A robot's tilt reducer needs its input side closed, and its input shaft held there. Heights run outward from the seat in the reducer's ring.

- Ring: bore 44.5 mm, 4.8 mm deep, with four M3 threads on a 34.5 mm circle. The screws have sealing washers 7.5 mm across.
- Twelve screw tips on a 26 mm circle end 0.2 mm below the seat.
- Shaft bearing: 19 mm outside, from 1.5 to 6.5 mm. A shim of nominally 0.5 mm lies outside it and takes up end play.
- Shaft seal: 10 x 16 x 4 mm, just beyond the shim.
- A pulley 38 mm across turns from 14.4 mm outward.
- Loads through the bearing: 270 N radial, 50 N outward.
- Shaft speed 5,670 rpm; grease inside, IP67 outside.
- Yearly need: 3,000.

The loads are small, so plated 6061-T6 is enough and saves weight over steel. The cover is turned, with pilot, bearing bore and seal bore in one chucking. This keeps the shaft central in the ring and in its seal.

The 44.48 mm pilot carries an O-ring groove 1.4 mm wide. The bearing bore runs up to a shoulder at 7 mm, which leaves 0.5 mm for the shim and takes the 50 N outward. The seal sits from 7 to 11 mm, behind a 2.4 mm lip.

The boss is 24 mm across, which clears the sealing washers by 1.5 mm, and it ends at 13.4 mm, 1 mm short of the pulley. The rim stops at 6.1 mm, so the screw heads stay under the pulley.

A recess 30 mm across and 0.8 mm deep gives the screw tips below 1 mm of room instead of 0.2 mm.

The model, in FreeCAD:

```python
"""Input cover. z runs outward, and the seat in the ring lies at z = 33.2."""

import math
import FreeCAD as App
import Part
from FreeCAD import Vector

PILOT = 0.01
LEAD = 0.3  # lead-in chamfer
GLAND_DEPTH = 0.75
GLAND_WIDTH = 1.4
SEAL_WIDTH = 4  # lip seals
COVER_R, COVER_SEAT, COVER_TOP, COVER_BOSS_R, COVER_BOSS_TOP = 22.25, 33.2, 39.3, 12, 46.6
SHIM = 0.5  # with bearings of full width; the grades run from 0.4 to 0.9 in steps of 0.05
B6800_OUTSIDE, B6800_WIDTH = 9.5, 5
TRACK_R = 5
INPUT_SEAL_R = 8
COVER_BEARING = 34.7
COVER_SEAL = COVER_BEARING + B6800_WIDTH + SHIM


def steps(first, step, count):
    return [first + step * k for k in range(count)]


COVER_BOLTS_R, COVER_BOLTS_ANGLES, COVER_BOLTS_D = 17.25, steps(55, 90, 4), 3.4


def polar(r, angle):
    return r * math.cos(math.radians(angle)), r * math.sin(math.radians(angle))


def chamfered(profile):
    """The corners of a profile of (r, z) or (r, z, chamfer)."""
    points = []
    for k, (r, z, *size) in enumerate(profile):
        for other in (profile[k - 1], profile[(k + 1) % len(profile)]) if size else ():
            share = size[0] / math.dist((r, z), other[:2])
            points.append((r + (other[0] - r) * share, z + (other[1] - z) * share))
        if not size:
            points.append((r, z))
    return points


def section(profile):
    """Half a section of a round piece."""
    points = [Vector(r, 0, z) for r, z in chamfered(profile)]
    return Part.Face(Part.makePolygon(points + points[:1]))


COVER_GLAND = COVER_SEAT + 2
COVER_RELIEF_R, COVER_RELIEF = 15, COVER_SEAT + 0.8  # over the twelve screw tips below the seat
COVER_PROFILE = [
    (B6800_OUTSIDE, COVER_RELIEF, 0.4), (COVER_RELIEF_R, COVER_RELIEF), (COVER_RELIEF_R, COVER_SEAT),
    (COVER_R - PILOT, COVER_SEAT, LEAD), (COVER_R - PILOT, COVER_GLAND), (COVER_R - GLAND_DEPTH, COVER_GLAND),
    (COVER_R - GLAND_DEPTH, COVER_GLAND + GLAND_WIDTH), (COVER_R - PILOT, COVER_GLAND + GLAND_WIDTH), (COVER_R - PILOT, COVER_TOP, 0.9), (COVER_BOSS_R, COVER_TOP), (COVER_BOSS_R, COVER_BOSS_TOP, 0.5),
    (TRACK_R + 1, COVER_BOSS_TOP), (TRACK_R + 1, COVER_SEAL + SEAL_WIDTH), (INPUT_SEAL_R, COVER_SEAL + SEAL_WIDTH), (INPUT_SEAL_R, COVER_SEAL, LEAD), (B6800_OUTSIDE, COVER_SEAL)]

cover = section(COVER_PROFILE).revolve(Vector(0, 0, 0), Vector(0, 0, 1), 360)
holes = [
    Part.makeCylinder(COVER_BOLTS_D / 2, COVER_TOP - COVER_SEAT, Vector(*polar(COVER_BOLTS_R, a), COVER_SEAT))
    for a in COVER_BOLTS_ANGLES]
cover = cover.cut(holes)

result = cover
Part.show(result)
```
